- Lower half of a quadcopter's frame. Datum: floor z 0, x and y from the middle of the four shafts, nose toward −y; mm.
- Upper half meets it at z 14: body 34.4 wide, y −37.5 to 30, and four hollow arms. Six 2.9 mm bosses with 1.1 holes reach z 12.8 at (±29.7, −35.4), (±31.1, 33.5), (±8.5, −31). Self-tapping screws, 1.4 x 5 with 2.7 heads, enter them from below.
- Motors: 8.5 across, at (±44, ±44.5), lower ends z 5.4, leads underneath, 1.6 W heat each.
- Lamps: necks 5 x 9 at z 14, faces 12.7 from the shafts, turned inward 10° in front, 4° behind.
- Battery: x ±10, y −18.8 to 25.2, z 5.25 to 13.75; front plug 6.4 wide, above z 9.
- Door: 21.6 wide, 1.2 thick, hinged at y 27.5, z 15.6; lower edge z 4.45. Its pins, 1.8 across and 1.4 long, lie in slots of the upper half that are open below, so this half must close them. Holds shut, opens by finger.
- Camera ribbon, 6 wide, enters in front at z 10.
- Rubber pads, 11 x 0.5, under the motors.
- Survives 1 m falls at 79 g.
- 50,000 a year.

Every feature can face up or down, so this is one ABS moulding without slides, with 1 mm walls and notches at the split that lean 3.5°.

In each foot three ribs squeeze the can to 8.41 and end in ledges 0.2 below it; the leads keep the space between. Warm air leaves by a 5 mm hole in the foot and a slot under the arm.

Sockets of 3.1 to 3.2 locate the upper bosses and leave a 1 mm web for screw heads. Two rails carry the battery. Its front stop has a notch 8.5 wide for the plug.

The door's catch is a tongue cut in the belly, 9 wide and 1 thick, with a square barb that overlaps the door by 0.75. Freeing it takes about 4.6 N at the tip, 11.5 from the root: 53 N·mm / 1.5 mm³ = 35 MPa. That is near ABS's yield, so it suits a short press, not a held one.

The part in CadQuery (millimetres):

```python
"""Lower shell."""

import math
import cadquery as cq

WALL = 1.0
DRAFT, RIB_DRAFT = 1.0, 0.7
SHUT_OFF = 3.5  # the lean of an opening's edges, where steel shuts on steel
CORNER_R, ROOT_R = 0.5, 0.4  # inside corners between walls, and at the roots of ribs and bosses
SPLIT = 14  # the two shells meet at the height of the lamp barrels
PLAY = 0.1
LEAD_IN = 0.3
ROTOR_X, ROTOR_Y = 44, 44.5
FRONT_ARM, REAR_ARM = -32.5, 40.5
FRONT_BARREL, REAR_BARREL = -100, 94
POD_WINDOW = 31
PODS = [  # front left, front right, rear right, rear left
    (ROTOR_X, -ROTOR_Y, FRONT_ARM, FRONT_BARREL, POD_WINDOW),
    (-ROTOR_X, -ROTOR_Y, 180 - FRONT_ARM, 180 - FRONT_BARREL, 180 - POD_WINDOW),
    (-ROTOR_X, ROTOR_Y, 180 - REAR_ARM, 180 - REAR_BARREL, 180 - POD_WINDOW),
    (ROTOR_X, ROTOR_Y, REAR_ARM, REAR_BARREL, POD_WINDOW),
]
FRONT, TAIL = -37.5, 30
BELLY = 3
BODY = [(FRONT, 13.3, 5.8), (-30, 15, 4.6), (-20, 16.4, 3.5), (-10, 17.2, BELLY), (0, 17.2, BELLY), (10, 16.4, BELLY), (20, 15.1, BELLY), (TAIL, 13.6, BELLY)]
FULL_BELLY = 4.5  # 2 is an ellipse, 6 nearly square
TAIL_R = 1.0
ARM = [(3, 3.9, 9.3), (42, 5.2, 8.3)]
FULL_ARM = 3
ARM_BLEND, ROOT_BLEND, BARREL_BLEND = 1.2, 0.8, 0.5
ARM_VENT_AT, ARM_VENT_L, ARM_VENT_W = 11.2, 4.8, 3
MARK_D = 2
MARK_H = 0.3
ARM_MARK_AT = 27
POD_D, POD_END_D, POD_BOTTOM = 14.6, 14.2, 5
FOOT_D, FOOT_END_D = 13, 12.8
PAD_T = 0.5
FOOT_VENT = 5
POD_WINDOW_W, POD_WINDOW_Z = 4.8, 9.6  # the width is that at the split
NUB, NUB_W, NUB_OUT, NUB_DOWN = -50, 4.2, 0.7, 2  # on the rear pods: heading, width, height off the pod, reach from the split
BARREL_W, BARREL_H, BARREL_FACE = 8.6, 14, 12.7
MOTOR_D = 8.5
MOTOR_L = 20
MOTOR_TOP = 25.4
MOTOR_GRIP, MOTOR_SEAT, MOTOR_RIBS = 0.09, 2.8, 3
COVER_T = 1.1
NECK_W = 5
NECK_H = 9
RIBBON_W, RIBBON_Z = 7.5, 10  # the ribbon leaves the module's lower edge and turns aft at this height
CLEAR_D = 1.6
BOSS_D = 3
SOCKET_D = 3.2
BOSS_END = 12.8  # the upper shell's bosses reach into sockets of the lower shell
SCREW_SEAT = BOSS_END - WALL
ARM_SCREW = 17
FRONT_SCREWS = [(8.5, -31), (-8.5, -31)]
CELL_W = 20
CELL_L = 44
CELL_Z = 5.25
TAB_T = 0.2
BAY_PLAY, BAY_WALL_Y, BAY_WALL_TOP = 0.5, (-15, 15), 11
RAIL_X, STOP_NOTCH_W = 6.6, 8.5
BUFFER_FITTED = 2.1
VENTS, VENT_L, VENT_W, VENT_PITCH, VENT_Y = 7, 8, 1.4, 4, -2
HINGE_Y, HINGE_Z, PIN_D, PIN_L = 27.5, 15.6, 1.8, 1.4
DOOR_W = 21.6
DOOR_T = 1.2
DOOR_R = 4.2
DOOR_PLAY = 0.2
SILL = 4.25
LATCH_W = 9
LATCH_ROOT = 21
LATCH_END = 32.5
LATCH_SLIT = 1
LATCH_TOP = 5.2
LATCH_RAMP = 30
PLUG_Z = 9
CELL_END = HINGE_Y - BUFFER_FITTED - TAB_T
BAY_FRONT = CELL_END - CELL_L
SLOPE = math.tan(math.radians(DRAFT))


def polar(radius, angle):
    return radius * math.cos(math.radians(angle)), radius * math.sin(math.radians(angle))


def at_pods(heading):
    """The four pods' places, with +X along the arm (outward), the barrel or the window."""
    column = {"arm": 2, "barrel": 3, "window": 4}[heading]
    return [cq.Location((pod[0], pod[1], 0), (0, 0, 1), pod[column]) for pod in PODS]


def placed(piece, places):
    """Copies of a piece at several places."""
    return cq.Workplane(obj=cq.Compound.makeCompound([piece.val().moved(place) for place in places]))


def arch(along, at, half, high, full, tilt=0):
    """A section of a half shell, standing on the split across the axis "x" or "y"; a tilt gives an end face its draft.

    Half a superellipse from (half, 0) over (0, high) to (-half, 0), leaning in for draft.
    """
    points = []
    for k in range(13):
        turn = math.pi * k / 12
        c, s = math.cos(turn), math.sin(turn)
        reach = (abs(c) ** full + abs(s) ** full) ** (-1 / full)
        points.append(((half - SLOPE * abs(high) * s * reach) * c * reach, high * s * reach))
    pace = 2 * math.tan(math.pi / 24)
    ways = [(-SLOPE * abs(high) * pace, way * high * pace) for way in (1, -1)]
    lean = tilt * math.copysign(SLOPE, high)
    if along == "x":
        plane = cq.Plane((at, 0, SPLIT), (0, 1, 0), (1, 0, -lean))
    else:
        plane = cq.Plane((0, at, SPLIT), (1, 0, 0), (0, -1, lean))
    return cq.Workplane(plane).spline(points, tangents=ways, parameters=list(range(13)), scale=False).close().val()


def turned(*profile):
    """A solid of revolution about z from corners (radius, z)."""
    return cq.Workplane("XZ").polyline(profile).close().revolve(360, (0, 0, 0), (0, 1, 0))


def rib(x, y, length, width, root, tip, draft=RIB_DRAFT):
    """A drafted block that is length x width at its tip and grows toward its root."""
    grow = 2 * abs(tip - root) * math.tan(math.radians(draft))
    return (
        cq.Workplane("XY", origin=(x, y, root))
        .rect(length + grow, width + grow)
        .workplane(offset=tip - root)
        .rect(length, width)
        .loft(ruled=True)
    )


def post(diameter, root, tip, draft=RIB_DRAFT):
    """A drafted boss or core pin of that diameter at its tip."""
    return turned((0, root), (diameter / 2 + abs(tip - root) * math.tan(math.radians(draft)), root), (diameter / 2, tip), (0, tip))


def blended(solid, parts, radius):
    """Round the edges off the split along which the parts of a solid meet."""
    own = cq.Compound.makeCompound([edge for part in parts for edge in part.edges().vals()])

    def is_seam(edge):
        middle = edge.positionAt(0.5)
        return abs(middle.z - SPLIT) > 0.5 and cq.Vertex.makeVertex(*middle.toTuple()).distance(own) > 0.001

    return solid.edges().filter(is_seam).fillet(radius)


def rooted(room, features, radius=ROOT_R):
    """A room less the walls, ribs or bosses that stand in it, with their roots rounded."""
    return blended(room.cut(features), [room, features], radius)


def body(wall=0):
    """The body below the split; with a wall, the room inside it."""
    sections = []
    for k, row in enumerate(BODY):
        before, after = BODY[max(k - 1, 0)], BODY[min(k + 1, len(BODY) - 1)]
        flare, rise = ((after[i] - before[i]) / (after[0] - before[0]) for i in (1, 2))
        end = (k == 0) - (k == len(BODY) - 1)
        half = row[1] + end * wall * flare - wall * math.hypot(1, flare)
        high = row[2] + end * wall * rise + wall * math.hypot(1, rise) - SPLIT
        sections.append(arch("y", row[0] + end * wall, half, high, FULL_BELLY, tilt=end))
    solid = cq.Workplane(obj=cq.Solid.makeLoft(sections))
    if wall:
        return solid.faces("<Y").edges("<Z").fillet(CORNER_R)
    return solid.faces(">Y").edges("<Z").fillet(TAIL_R)


def arm(wall=0):
    """Half an arm along -x from its motor shaft; with a wall, its wire channel."""
    sections = [arch("x", -at, half - wall, bottom - SPLIT + wall, FULL_ARM) for at, half, bottom in ARM]
    return cq.Workplane(obj=cq.Solid.makeLoft(sections, True))


def barrel(wall=0):
    """Half a lamp barrel along +x from the motor shaft; with a wall, the room inside it."""
    half, high = BARREL_W / 2 - wall, wall - BARREL_H / 2
    sections = [arch("x", 2, half, high, 2), arch("x", BARREL_FACE - COVER_T - 0.05 - wall, half, high, 2, tilt=-1)]
    return cq.Workplane(obj=cq.Solid.makeLoft(sections, True))


def limb():
    """The outside of half an arm with its pod and foot."""
    pod = turned(
        (0, SPLIT),
        (POD_D / 2, SPLIT),
        (POD_END_D / 2, POD_BOTTOM + 0.3),
        (POD_END_D / 2 - 0.3, POD_BOTTOM),
        (FOOT_D / 2, POD_BOTTOM),
        (FOOT_END_D / 2, PAD_T + 0.3),
        (FOOT_END_D / 2 - 0.3, PAD_T),
        (0, PAD_T),
    )
    beam = arm()
    return blended(pod.union(beam), [pod, beam], ARM_BLEND)


def nub():
    """Running out into the pod below the split."""
    inner, outer = POD_D / 2 - WALL / 2, POD_D / 2 + NUB_OUT
    ring = turned((inner, SPLIT), (outer, SPLIT), (outer - 0.1, SPLIT - 0.6), (inner, SPLIT - NUB_DOWN))
    return ring.rotate((0, 0, 0), (0, 0, 1), 180).intersect(rib(POD_D / 2, 0, POD_D - 1, NUB_W, SPLIT + 3, SPLIT - 3))


def half_frame():
    """The outside of the body, arms, pods and barrels below the split."""
    solid = body()
    for heading, piece, blend in (("arm", limb(), ROOT_BLEND), ("barrel", barrel(), BARREL_BLEND)):
        pieces = placed(piece, at_pods(heading))
        solid = blended(solid.union(pieces), [solid, pieces], blend)
    nub_places = [
        cq.Location((ROTOR_X, ROTOR_Y, 0), (0, 0, 1), NUB),
        cq.Location((-ROTOR_X, ROTOR_Y, 0), (0, 0, 1), 180 - NUB),
    ]
    return solid.union(placed(nub(), nub_places))


def lower_limb_room():
    """Wire channel, screw bulkhead, a funnel for the motor's leads, and the crush ribs with their ledges at its lower end."""
    inner, foot, seat, ledge = POD_D / 2 - WALL, FOOT_D / 2 - WALL, (MOTOR_D - MOTOR_GRIP) / 2, MOTOR_TOP - MOTOR_L - 2 * PLAY
    room = turned(
        (0, SPLIT),
        (inner, SPLIT),
        (inner - 0.15, POD_BOTTOM + 2 * WALL),
        (foot, POD_BOTTOM + WALL / 2),
        (foot - 0.1, PAD_T + WALL),
        (0, PAD_T + WALL),
    )
    room = room.edges("%CIRCLE and <Z").fillet(CORNER_R)
    turns = [cq.Location((0, 0, 0), (0, 0, 1), 360 * k / MOTOR_RIBS) for k in range(MOTOR_RIBS)]
    room = room.cut(placed(rib(POD_D / 2 - 2, 0, 4, WALL, PAD_T, POD_WINDOW_Z - 0.2), turns))
    room = room.union(turned((0, SPLIT), (seat + 0.8, SPLIT), (seat + 0.7, ledge + MOTOR_SEAT + 1.6), (seat, ledge + MOTOR_SEAT), (seat, ledge), (0, ledge)))
    return room.union(rooted(arm(WALL), rib(-ARM_SCREW, 0, SOCKET_D + 2 * WALL, POD_D, BELLY, SPLIT), CORNER_R))


def bay_wall(outline, top):
    """A drafted wall with that outline at its top, growing toward the belly."""
    height = top - BELLY
    crest = cq.Wire.makePolygon([(x, y, top) for x, y in outline], close=True)
    root = crest.offset2D(height * math.tan(math.radians(RIB_DRAFT)), "intersection")[0]
    return cq.Workplane(obj=cq.Solid.makeLoft([crest, root.moved(cq.Location((0, 0, -height)))], True))


def bay_walls():
    """They guide the battery from a flared mouth to its socket."""
    x, (front, back) = CELL_W / 2 + BAY_PLAY, BAY_WALL_Y
    wall = bay_wall(
        [(x, front), (x + WALL, front), (x + WALL, back - 2), (x + WALL + BAY_PLAY, back), (x + BAY_PLAY, back), (x, back - 2)],
        BAY_WALL_TOP,
    )
    return wall.union(wall.mirror("YZ"))


def bay_stop():
    """The battery's front stop with two buttresses, before the notch for the plug."""
    face, end = BAY_FRONT - PLAY, CELL_W / 2 - WALL
    back, toe = face - WALL, face - WALL - 2.6
    return bay_wall(
        mirrored([(RAIL_X - WALL / 2, back), (RAIL_X - WALL / 2, toe), (RAIL_X + WALL / 2, toe), (RAIL_X + WALL / 2, back), (end, back), (end, face)]),
        SPLIT - 1,
    )


def shell_screws():
    arm_screws = [(x - polar(ARM_SCREW, heading)[0], y - polar(ARM_SCREW, heading)[1]) for x, y, heading, *_ in PODS]
    return [cq.Location((x, y, 0)) for x, y in arm_screws + FRONT_SCREWS]


def mirrored(half):
    return [*half, *[(-x, y) for x, y in reversed(half)]]


def lamp_neck():
    """Half the mouth of a barrel, which traps the neck of the lamp cover; the steel that forms it ends in a leaning face."""
    return (
        cq.Workplane("YZ", origin=(BARREL_FACE - 3, 0, SPLIT))
        .ellipse(NECK_W / 2 + PLAY, NECK_H / 2 + PLAY)
        .extrude(2.5)
        .intersect(rib(BARREL_FACE - 2, 0, 2.2, 2 * NECK_W, SPLIT + 1, SPLIT - (NECK_H / 2 + 0.5), SHUT_OFF))
    )


def shared_openings():
    """Notches that both shells have at the split: the lamp mouths, and the windows that let the rotors' wash at the motors."""
    width = POD_WINDOW_W - 2 * (SPLIT - POD_WINDOW_Z) * math.tan(math.radians(SHUT_OFF))
    window = rib(POD_D / 2 - 0.7, 0, 1.6, width, SPLIT + 1, POD_WINDOW_Z, SHUT_OFF)
    return placed(lamp_neck(), at_pods("barrel")).union(placed(window, at_pods("window")))


def latch_tip():
    """The barb, its ramp and the ledge for a fingernail."""
    catch, ledge = HINGE_Y + DOOR_T + 0.02, BELLY + WALL + PLAY
    crest = catch + 0.4
    toe = crest + (LATCH_TOP - ledge) / math.tan(math.radians(LATCH_RAMP))
    return (
        cq.Workplane("YZ")
        .polyline([(catch, BELLY + PLAY), (LATCH_END, BELLY + PLAY), (LATCH_END, ledge), (toe, ledge), (crest, LATCH_TOP), (catch, LATCH_TOP)])
        .close()
        .extrude(LATCH_W / 2, both=True)
    )


def lower_shell_closed():
    """The lower shell before its openings."""
    bosses = placed(post(SOCKET_D + 2 * WALL, BELLY, SPLIT), [cq.Location((x, y, 0)) for x, y in FRONT_SCREWS])
    front, back = BAY_FRONT + 1.2, HINGE_Y - 0.25  # of the rails under the battery; their ends stop the door just past the barb
    bay = bay_stop().union(bay_walls())
    for way in (1, -1):
        bay = bay.union(rib(way * RAIL_X, (front + back) / 2, WALL, back - front, BELLY, CELL_Z))

    room = rooted(rooted(body(WALL), bosses, CORNER_R), bay)
    room = room.union(rib(0, BAY_FRONT - WALL / 2, STOP_NOTCH_W, 2 * WALL, SPLIT, PLUG_Z - 0.4))  # what is left under the notch bars the plug of an upturned pack
    room = room.union(placed(barrel(WALL), at_pods("barrel")))
    room = room.union(placed(lower_limb_room(), at_pods("arm")))
    for way in (1, -1):
        room = room.cut(rib(way * (DOOR_W / 2 + DOOR_PLAY + 2.1), HINGE_Y + 0.5, 4, 2.4, BELLY, SPLIT))  # ledge under the door's pin

    socket = turned((0, BOSS_END), (BOSS_D / 2 + 0.05, BOSS_END), (SOCKET_D / 2, SPLIT - LEAD_IN), (SOCKET_D / 2 + 0.2, SPLIT), (0, SPLIT))
    shell = (
        half_frame()
        .cut(room)
        .cut(placed(socket, shell_screws()))
        .cut(placed(post(SOCKET_D, BELLY - 1, SCREW_SEAT), shell_screws()))
    )
    for way in (1, -1):  # they close the slots under the door's pins
        shell = shell.union(rib(way * (DOOR_W / 2 + DOOR_PLAY + PIN_L / 2 + 0.05), HINGE_Y + 0.05, PIN_L - 0.3, PIN_D - 0.3, SPLIT, HINGE_Z - PIN_D / 2 - PLAY))
    shell = shell.union(latch_tip())
    (near, _, low), (far, _, lowest) = ARM
    keel = low + (lowest - low) * (ARM_MARK_AT - near) / (far - near)
    marks = [place * cq.Location((-ARM_MARK_AT, 0, 0)) for place in at_pods("arm")[1::2]]
    return shell.union(placed(post(MARK_D, keel + WALL / 2, keel - MARK_H), marks))


def door_opening():
    """The door's opening, from behind the latch to just behind the door."""
    width, radius, lean = DOOR_W + 2 * DOOR_PLAY, DOOR_R + DOOR_PLAY, math.tan(math.radians(SHUT_OFF))
    top = HINGE_Z + 2
    low_half, top_half = width / 2 - radius * lean, width / 2 + (top - SILL - radius) * lean
    return (
        cq.Workplane("XZ", origin=(0, LATCH_END + 0.5, 0))
        .polyline([(-low_half, SILL), (low_half, SILL), (top_half, top), (-top_half, top)])
        .close()
        .extrude(LATCH_END - HINGE_Y - 0.4)
        .edges("|Y and <Z")
        .fillet(radius)
    )


def lower_openings():
    """What is open in the lower shell."""
    behind_door = HINGE_Y + DOOR_T + PLAY
    doorway = door_opening().union(
        cq.Workplane("XY", origin=(0, behind_door, BELLY + WALL / 2))
        .box(LATCH_W + LATCH_SLIT, LATCH_END + 0.5 - behind_door, WALL, centered=(True, False, False))
    )
    for way in (1, -1):
        doorway = doorway.union(
            cq.Workplane("XY", origin=(way * (LATCH_W + LATCH_SLIT) / 2, LATCH_ROOT, BELLY - 0.5))
            .box(LATCH_SLIT, LATCH_END + 0.5 - LATCH_ROOT, 2 * WALL, centered=(True, False, False))
        )
    doorway = doorway.cut(latch_tip())

    grow = 2 * 3 * math.tan(math.radians(SHUT_OFF))
    arm_vent = (
        cq.Workplane("XY", origin=(-ARM_VENT_AT, 0, ARM[0][2] - 1))
        .slot2D(ARM_VENT_L, ARM_VENT_W)
        .workplane(offset=3)
        .slot2D(ARM_VENT_L + grow, ARM_VENT_W + grow)
        .loft(ruled=True)
    )
    vents = (
        cq.Workplane("XY", origin=(0, VENT_Y, BELLY - 0.5))
        .rarray(1, VENT_PITCH, 1, VENTS)
        .slot2D(VENT_L, VENT_W)
        .extrude(WALL + 1.3)
    )
    return (
        rib(0, FRONT + WALL / 2, RIBBON_W, 2 * WALL, SPLIT + 1, RIBBON_Z - 0.8, SHUT_OFF)
        .union(shared_openings())
        # the motor's cooling air leaves in the lee of the foot and of the arm
        .union(placed(post(FOOT_VENT, PAD_T + WALL + 0.5, 0), at_pods("arm")))
        .union(placed(arm_vent, at_pods("arm")))
        .union(placed(post(CLEAR_D, BOSS_END + 0.5, SCREW_SEAT - 0.5), shell_screws()))
        .union(vents)
        .union(doorway)
    )


result = lower_shell_closed().cut(lower_openings())
```
